- Job: one of two supports for the removable equipment deck of a small combat robot, one on each side.
- Datum: the flat, upright inner side of the steel frame rails, and the underside of the deck.
- Along the wall, a level rail meets a sloped one 50.8 mm ahead of the axle. The support may join both.
- The deck is held by three M4 screws from above, 6.5 mm from the wall, at 34, 70 and 106 mm ahead of the axle. They must come out often, with no access from below.
- Room: the bottom cover is 7.9 mm below the deck at the front screw, and further away behind it. Under the deck, the bend of its rear flange starts 8.3 mm behind the rear screw, and the nearest nuts are 14.8 mm from the wall. The deck's edge is 1 mm from the wall.
- Load: half the deck's 280 N in a hard landing.
- Two a year.

A flat strip welded to the rails is enough here, because the load sits only 6.5 mm from the wall. With 140 N that is 0.9 N m on an 86 mm root, or about 27 MPa in 1.52 mm sheet. Mild steel S235 therefore serves, and it welds to the rails.

The strip is laser-cut, 86 x 13.5 mm. It runs 7 mm past the end screws and bridges the joint between the two rails. The free corners have a 4 mm radius. The weld runs along the underside only, because a bead on top would lift the edge of the deck.

Sheet this thin gives an M4 screw only about two threads, and a loose nut couldn't be reached. Three clinch nuts are pressed in from below instead, so the screws pull them against the sheet. Their 5.4 mm holes are drilled to size after laser cutting, because the nuts need a close hole.

The part in OpenSCAD (millimetres):

```openscad
// Tray ledge. x = 0 is the wall, y = 0 is the middle screw, and the deck lies on the top face, at z = SHEET.

$fn = 96;
eps = 0.01;

WIDTH = 304.8;
SHEET = 1.52;
TUBE = 25.4;
SPAN = WIDTH - 2 * TUBE;
TRAY_SCREW_X = 120.5;
TRAY_SCREW_YS = [34, 70, 106];
LEDGE_WIDTH = 13.5;
LEDGE_OVERRUN = 7;
CLINCH_HOLE = 5.4;  // for M4 clinch nuts
LEDGE_CORNER = 4;
LEDGE_Y = (TRAY_SCREW_YS[0] + TRAY_SCREW_YS[2]) / 2;
LEDGE_LENGTH = TRAY_SCREW_YS[2] - TRAY_SCREW_YS[0] + 2 * LEDGE_OVERRUN;
LEDGE_HOLES = [for (y = TRAY_SCREW_YS) [SPAN / 2 - TRAY_SCREW_X, y - LEDGE_Y]];

module ledge_outline() {
    hull() {
        translate([0, -LEDGE_LENGTH / 2])
            square([LEDGE_WIDTH - LEDGE_CORNER, LEDGE_LENGTH]);
        for (side = [-1, 1])
            translate([LEDGE_WIDTH - LEDGE_CORNER, side * (LEDGE_LENGTH / 2 - LEDGE_CORNER)])
                circle(r = LEDGE_CORNER);
    }
}

module ledge() {
    difference() {
        linear_extrude(height = SHEET)
            ledge_outline();
        for (p = LEDGE_HOLES)
            translate([p[0], p[1], -eps])
                cylinder(d = CLINCH_HOLE, h = SHEET + 2 * eps);
    }
}

ledge();
```
